Above each prosthetic knee a steel rotor turns by hand in a steel base, so that a seated wearer can swing the shin aside. This part keeps the rotor in the base.

Heights are from the base's lower rim.
- Rotor: rim 36 mm across, its top at 28 mm; above that, a neck 31 mm across.
- Base: M38 × 1 internal thread from 28 to 32 mm.
- The rotor must turn freely with no more than about 0.05 mm of end play, set at assembly.
- Bending of 150 N m tries to tip the rotor out.
- A tilted receiver passes overhead, so stay below 32.8 mm.
- Both neighbours are hardened; sweat and rain reach the joint.

Two per set of legs, 400 a year.

A screwed ring lets the fitter set the end play exactly, and then bond it there. Snap rings come in steps and would leave the play to chance.

Its underside lies over the rotor's rim. The bore is 31.2 mm, clear of the neck by 0.1 mm a side, so a band 2.4 mm wide overlaps. Under 150 N m the load peaks at 150,000 / (π × 16.8²) = 169 N per mm of circumference, or about 70 MPa on that band. Phosphor bronze bears this and doesn't gall on hardened steel. Nickel plating keeps its top bright in sweat; the underside is masked and stays bare, so that bronze and not nickel rubs on the rotor.

The ring is 3.95 mm high. With 0.05 mm of play under it, its top is flush with the base at 32 mm and clears the receiver. Two blind holes of 1.5 mm, 34 mm apart, take a pin spanner.

The part in FreeCAD (millimetres):

```python
"""Rotator ring."""

import FreeCAD as App
import Part
from FreeCAD import Vector

EDGE = 0.3
ROTOR_TOP = 28
ROTATOR_TOP = 32
ROTATOR_THREAD = 38
RETAINER, SPANNER_D, SPANNER_DEPTH, RETAINER_SPANNER = (31.2, ROTATOR_THREAD, ROTOR_TOP + 0.05, ROTATOR_TOP), 1.5, 2, 17  # the ring sets the end play, and is bonded there


def ring(bore, d, z0, z1, edge=EDGE):
    """A ring with its outer edges broken."""
    body = Part.makeCylinder(d / 2, z1 - z0, Vector(0, 0, z0))
    body = body.makeChamfer(edge, [e for e in body.Edges if isinstance(e.Curve, Part.Circle)])
    return body.cut(Part.makeCylinder(bore / 2, z1 - z0 + 2, Vector(0, 0, z0 - 1)))


def spanner_holes(radius, z, d=SPANNER_D):
    return [Part.makeCylinder(d / 2, SPANNER_DEPTH, Vector(0, s * radius, z - SPANNER_DEPTH)) for s in (1, -1)]


piece = ring(*RETAINER)
for hole in spanner_holes(RETAINER_SPANNER, ROTATOR_TOP):
    piece = piece.cut(hole)

result = piece
Part.show(result)
```
